- Base of a worn forearm housing; carries a wrist joint's drive, board and battery. Datum: joint axis at the arm-side face; x to elbow, y across, z outward, mm.
- Outer shell: 40 wide, walls 2, nose R20, rear x 144, meets at z 18; M2 screws (31, ±14), (139.8, ±15.4), (16, −15). It holds the joint's other bearing, and a 4.55 mm hole round the last screw places it.
- Bearing 10×15×4 on the axis, open face z −0.8; a slip fit, held by retaining compound.
- Drive: back z 5; 5 mm rubber bushes at (22, ±7.5), seated at z 3.7.
- Leg swings ±60° above z −0.8; extension ends with 195 N on x 25.5, y 16–20, z 6.5–14.5, flexion on a face at 256° from x.
- Board: underside z 20.6, M2 screws (67.5, 14), (54, −14); the shell clamps it at (31, ±14).
- Battery: 65×30×19, centre x 104, base z 4.
- Cuff: M3 screws (56, −5.5), (90.5, 0), (90.5, −11), (125, −5.5), face z −2.5.
- Grommet, 3.4 groove: (31, 2.7, 3.3), turned 20°.
- Sweat; 1,000 a year.

The stop load and the bearing decide the material: PA6-GF30, injection moulded, with the bearing's seat bored afterwards. Walls are 2 mm.

At the extension stop the side wall is thickened inward to y 15.5, and the screw post at (31, 14) backs it. 195 N on 4 × 8 mm is about 6 MPa.

The leg swings above z −0.8, so the floor steps down to z −3.2 under the nose, and a 3 mm boss there gives the bearing its depth. The seat is blind, with a 0.3 mm relief so that only the outer ring rests on it.

The bushes press into 4.92 mm bores in two short posts. The shell's screw posts are hollow from the arm side: the screws go in there, and the posts' own walls stay thin. Some thick plastic is left all the same: up to 4.5 mm in the webs from the posts at y ±14 to the side walls, and as much in the extension stop's block, so the side walls may show sink marks there. Ribs 1.4 mm thick close the battery bay at both ends. Four stand-offs, 7.6 across, take the cuff's inserts. A notched rib squeezes the grommet.

The part in CadQuery (millimetres):

```python
"""Chassis."""

import math
import cadquery as cq

WALL, RIB = 2, 1.4
DRAFT, RIB_DRAFT = 1, 0.6           # walls and ribs lean for the mould
EDGE = 1                            # radius of the outside edges
INSIDE_ROUND, FIT = 0.6, 0.15       # radius at the floors, and play at ribs and pockets
M2_CLEAR = 2.4
M2_WELL = 4.6
M2_SEAT = 3
M3_SEAT = 4
INSERT_LENGTH = 4
SERVO_HOLES = [(x, y) for x in (-7, 22) for y in (-7.5, 7.5)]
TAIL_HOLES = SERVO_HOLES[2:]
SERVO_LIFT = 1.3
BUSH_SEAT_D = 4.92
IDLER_BEARING = (10, 15)            # 6700, bore and outside diameter
BEARING_WIDTH = 4
OUTER_LAND = 0.8
TURNED_PLAY = 0.02
IDLER_SEAT_D = IDLER_BEARING[1] + TURNED_PLAY
CHAMFER = 0.3
HALF, REAR, REAR_CORNER = 20, 144, 3
SEAM = 18
TOP = 36
SLOT_LOW = -0.8
SLOT_END = 25.5
ANVIL_Y = 15.5                      # at the rear end of the leg's slot, which stops extension, the wall is thickened inward to this, and backed by a post
NOSE_FLOOR, FLOOR_STEP, STEP_BLEND = -3.2, (34.5, 39.5), 3        # the floor steps down under the nose, where the leg passes behind the servo
IDLER_RELIEF = 0.3
IDLER_BOSS_D, IDLER_BOSS = (23, 17), 3
SERVO_1_BACK, TAIL_POST_D = 5, 7.6
FLEXION_STOP = 256                  # the front end of the leg's slot, which stops flexion, in degrees from x
FRONT_POSTS = [(31, -14), (31, 14)]
REAR_POSTS = [(139.8, -15.4), (139.8, 15.4)]
BOARD_POSTS = [(67.5, 14), (54, -14)]
NOSE_POST, SPIGOT_D, SPIGOT = (16, -15), 4.4, 1.2       # its spigot lines the shell's bearing up with the chassis's
POST_D, POST_GRIP = 6.8, 4.1
CUFF_SCREWS = [(56, -5.5), (90.5, 0), (90.5, -11), (125, -5.5)]       # the outer two lie under the straps
CUFF_BOSS_D, CUFF_STANDOFF = 7.6, 2.5
BATTERY_X = 104
BATTERY_SIZE = (65, 30, 19)
BAY_END_RIBS, BAY_PLAY = (-4, 4), 0.4                   # these ribs stand behind the bay's rear wall
SHELL_KEY_X, SHELL_KEY = 131, (3, 1.3)                  # a low key on each side wall rises past the seam
BOARD_Z = 20.6
BOARD_THICK = 1.6
BOARD_TOP = BOARD_Z + BOARD_THICK
LEAD_FORK, FORK_SKEW = (31, 2.7), 20        # the grommet is turned by this, which eases the lead's bend at full extension
GROMMET_D = 4.6
GROMMET_GROOVE_D = 3.4
GROMMET_SQUEEZE = 0.5
FORK_WIDTH, FORK_THICK, FORK_OVER = 7.6, 1.5, 2      # a notched rib, which reaches this far past the grommet's middle
CHEEK_LOW = SLOT_LOW + 0.4
CHEEK_TOP = CHEEK_LOW + WALL
LEAD_Z = (CHEEK_TOP + SERVO_1_BACK) / 2     # the grommet's lead crosses the axis on edge, midway between the servo's back and the plate of the leg that passes behind it


def polar(radius, degrees, centre=(0, 0)):
    return (centre[0] + radius * math.cos(math.radians(degrees)), centre[1] + radius * math.sin(math.radians(degrees)))


def lean(height, draft):
    """How far a drafted wall moves sideways over a height."""
    return abs(height) * math.tan(math.radians(draft))


def seat(diameter, depth, relief=0):
    """A bore with a lead-in, from z = 0 downward. With relief, only a bearing's outer ring rests on its floor."""
    radius = diameter / 2
    floor = [(radius - OUTER_LAND, -depth), (radius - OUTER_LAND, -depth - relief)] if relief else []
    return (
        cq.Workplane("XZ")
        .polyline([(0, 0), (radius + CHAMFER, 0), (radius, -CHAMFER), (radius, -depth), *floor, (0, -depth - relief)])
        .close()
        .revolve(360, (0, 0, 0), (0, 1, 0))
    )


def rib(x, y, length, width, z, amount):
    """A rectangular block from z, which widens along its height by the draft of the ribs."""
    wider = 2 * lean(amount, RIB_DRAFT)
    return (
        cq.Workplane(origin=(x, y, z))
        .rect(length, width)
        .workplane(offset=amount)
        .rect(length + wider, width + wider)
        .loft(ruled=True)
    )


def round_post(x, y, diameter, z, foot, draft):
    """A round post from z down to its foot, where it is wider."""
    radius, height = diameter / 2, z - foot
    return cq.Workplane(obj=cq.Solid.makeCone(
        radius, radius + lean(height, draft), height, cq.Vector(x, y, z), cq.Vector(0, 0, -1)))


def lead_fork(depth):
    """A notched rib that squeezes a grommet. Origin in the grommet, the lead along x, the rib's foot depth below it."""
    notch = rib(0, 0, 2 * FORK_THICK, GROMMET_GROOVE_D - GROMMET_SQUEEZE, -GROMMET_GROOVE_D / 2, GROMMET_D)
    return rib(0, 0, FORK_THICK, FORK_WIDTH, FORK_OVER, -FORK_OVER - depth).cut(notch)


def housing_outline(z, inset=0, drafted=0):
    half, rear = HALF - inset - drafted, REAR - inset - drafted
    corner = max(REAR_CORNER - inset, 1) - drafted
    return (
        cq.Workplane(origin=(0, 0, z))
        .moveTo(0, -half)
        .lineTo(rear - corner, -half)
        .tangentArcPoint((corner, corner))
        .lineTo(rear, half - corner)
        .tangentArcPoint((-corner, corner))
        .lineTo(0, half)
        .threePointArc((-half, 0), (0, -half))
        .close()
        .val()
    )


def leg_slot(z):
    """The slot in which the leg swings, from the seam to z."""
    inward = lean(SEAM - z, DRAFT)
    wires = []
    for level, heel, end in ((SEAM, (0, 0), SLOT_END), (z, polar(inward, FLEXION_STOP - 90), SLOT_END - inward)):
        points = [heel, (end, heel[1]), (end, 30), (-30, 30), (-30, -30), polar(30, FLEXION_STOP, heel)]
        wires.append(cq.Wire.makePolygon([cq.Vector(x, y, level) for x, y in points], close=True))
    return cq.Workplane(obj=cq.Solid.makeLoft(wires, True))


def screw_post(x, y, z, foot):
    """A screw post, tied by a web to the side wall, and in the rear corners to the end wall too."""
    post = round_post(x, y, POST_D, z, foot, RIB_DRAFT).union(
        rib(x, math.copysign((abs(y) + HALF - 1) / 2, y), 0.7 * POST_D, HALF - 1 - abs(y), z, foot - z))
    if (x, y) in REAR_POSTS:
        post = post.union(
            rib((x + REAR - 1) / 2, y + math.copysign(0.4, y), REAR - 1 - x, 0.7 * POST_D + 0.8, z, foot - z))
    return post


def chassis_fittings():
    """Posts, ribs and the battery bay's end walls on the chassis floor; what rises past the seam clocks the outer shell."""
    bay_front, bay_rear = (BATTERY_X + s * (BATTERY_SIZE[0] / 2 + BAY_PLAY) for s in (-1, 1))
    fittings = rib(bay_front - RIB / 2, 0, RIB, 2 * (HALF - 1), BOARD_Z, 1 - BOARD_Z)
    for s in (-1, 1):
        fittings = fittings.union(
            rib(SHELL_KEY_X, s * (HALF - WALL), SHELL_KEY[0], 2 * SHELL_KEY[1], BOARD_Z, 1 - BOARD_Z))
    fittings = fittings.union(rib(bay_rear + RIB / 2, 0, RIB, 2 * REAR_POSTS[1][1], SEAM, 1 - SEAM))
    for y in BAY_END_RIBS:
        fittings = fittings.union(rib((bay_rear + REAR - 1) / 2, y, REAR - 1 - bay_rear, RIB, SEAM, 1 - SEAM))

    for places, z, foot in (
        (BOARD_POSTS, BOARD_Z, 1),
        (FRONT_POSTS, BOARD_Z, NOSE_FLOOR + 1),
        (REAR_POSTS, SEAM, 1),
        ([NOSE_POST], SEAM, NOSE_FLOOR + 1),
    ):
        for x, y in places:
            fittings = fittings.union(screw_post(x, y, z, foot))
    spigot = (
        cq.Workplane(origin=(*NOSE_POST, SEAM))
        .circle(SPIGOT_D / 2)
        .extrude(SPIGOT)
        .edges(">Z")
        .chamfer(CHAMFER)
    )
    fittings = fittings.union(spigot)
    for x, y in TAIL_HOLES:
        fittings = fittings.union(round_post(x, y, TAIL_POST_D, SERVO_1_BACK - SERVO_LIFT, NOSE_FLOOR + 1, DRAFT))

    shell_wall = cq.Solid.extrudeLinear(
        housing_outline(SEAM, -2), [housing_outline(SEAM, WALL + FIT)], cq.Vector(0, 0, BOARD_Z))
    return fittings.cut(cq.Workplane(obj=shell_wall))


def chassis_body(inset=0, nose=NOSE_FLOOR):
    """The chassis's bulk from the seam down, or with inset the room in it."""
    low = NOSE_FLOOR - 1
    bulk = cq.Solid.makeLoft(
        [housing_outline(SEAM, inset), housing_outline(low, inset, lean(SEAM - low, DRAFT))], True)
    side = (
        cq.Workplane("XZ")
        .polyline([(-2 * HALF, nose), (FLOOR_STEP[0], nose), (FLOOR_STEP[1] - inset / 2, inset),
                   (2 * REAR, inset), (2 * REAR, TOP), (-2 * HALF, TOP)])
        .close()
        .extrude(2 * HALF, both=True)
        .edges(cq.selectors.BoxSelector((0, -1, -10), (REAR, 1, 10)))
        .fillet(STEP_BLEND)
    )
    return cq.Workplane(obj=bulk).intersect(side)


def is_floor_edge(edge):
    """Whether an edge runs around the floor, rather than up a wall or across the floor at its step."""
    middle = edge.Center()
    across = 0 < middle.x < REAR / 2 and abs(middle.y) < 1
    return edge.BoundingBox().zmax < SEAM - 1 and not across


POST_WELLS = ((FRONT_POSTS, BOARD_TOP - POST_GRIP), (REAR_POSTS, SEAM - POST_GRIP), ([NOSE_POST], SEAM + SPIGOT - POST_GRIP), (BOARD_POSTS, BOARD_Z - INSERT_LENGTH - 2.5))

room = chassis_body(WALL, SLOT_LOW).edges().filter(is_floor_edge).fillet(INSIDE_ROUND)
chassis = chassis_body().edges().filter(is_floor_edge).fillet(EDGE).cut(room)

# the anvil for the leg's heel
chassis = chassis.union(
    rib((SLOT_END + FRONT_POSTS[1][0]) / 2, (ANVIL_Y + HALF - 1) / 2,
        FRONT_POSTS[1][0] - SLOT_END, HALF - 1 - ANVIL_Y, SEAM, NOSE_FLOOR + 1 - SEAM))
chassis = chassis.cut(leg_slot(SLOT_LOW)).union(chassis_fittings())

# the idler bearing's blind seat
idler_boss = cq.Solid.makeCone(
    IDLER_BOSS_D[0] / 2, IDLER_BOSS_D[1] / 2, IDLER_BOSS, cq.Vector(0, 0, NOSE_FLOOR), cq.Vector(0, 0, -1))
chassis = (
    chassis.union(cq.Workplane(obj=idler_boss))
    .edges("<Z")
    .fillet(EDGE)
    .cut(seat(IDLER_SEAT_D, BEARING_WIDTH, IDLER_RELIEF).translate((0, 0, SLOT_LOW)))
)
for x, y in TAIL_HOLES:
    chassis = chassis.cut(
        seat(BUSH_SEAT_D, SERVO_1_BACK - NOSE_FLOOR).translate((x, y, SERVO_1_BACK - SERVO_LIFT)))

chassis = chassis.union(
    lead_fork(LEAD_Z - NOSE_FLOOR - 1)
    .rotate((0, 0, 0), (0, 0, 1), FORK_SKEW)
    .translate((*LEAD_FORK, LEAD_Z))
)

# stand-offs for the cuff
chassis = chassis.union(
    cq.Workplane().pushPoints(CUFF_SCREWS).circle(CUFF_BOSS_D / 2).extrude(-CUFF_STANDOFF))
chassis = (
    chassis.copyWorkplane(cq.Workplane(origin=(0, 0, WALL)))
    .pushPoints(CUFF_SCREWS)
    .hole(M3_SEAT, WALL + CUFF_STANDOFF)
)

for places, well_top in POST_WELLS:
    radius, height = M2_WELL / 2 + 0.1, well_top - NOSE_FLOOR
    for x, y in places:
        well = cq.Solid.makeCone(
            radius, radius - lean(height, RIB_DRAFT), height, cq.Vector(x, y, NOSE_FLOOR), cq.Vector(0, 0, 1))
        chassis = chassis.cut(cq.Workplane(obj=well))

chassis = (
    chassis.copyWorkplane(cq.Workplane(origin=(0, 0, BOARD_Z)))
    .pushPoints([*FRONT_POSTS, *REAR_POSTS, NOSE_POST])
    .hole(M2_CLEAR, 2 * POST_GRIP)
)
chassis = (
    chassis.copyWorkplane(cq.Workplane(origin=(0, 0, BOARD_Z)))
    .pushPoints(BOARD_POSTS)
    .hole(M2_SEAT, INSERT_LENGTH + 1)
)

result = chassis
```
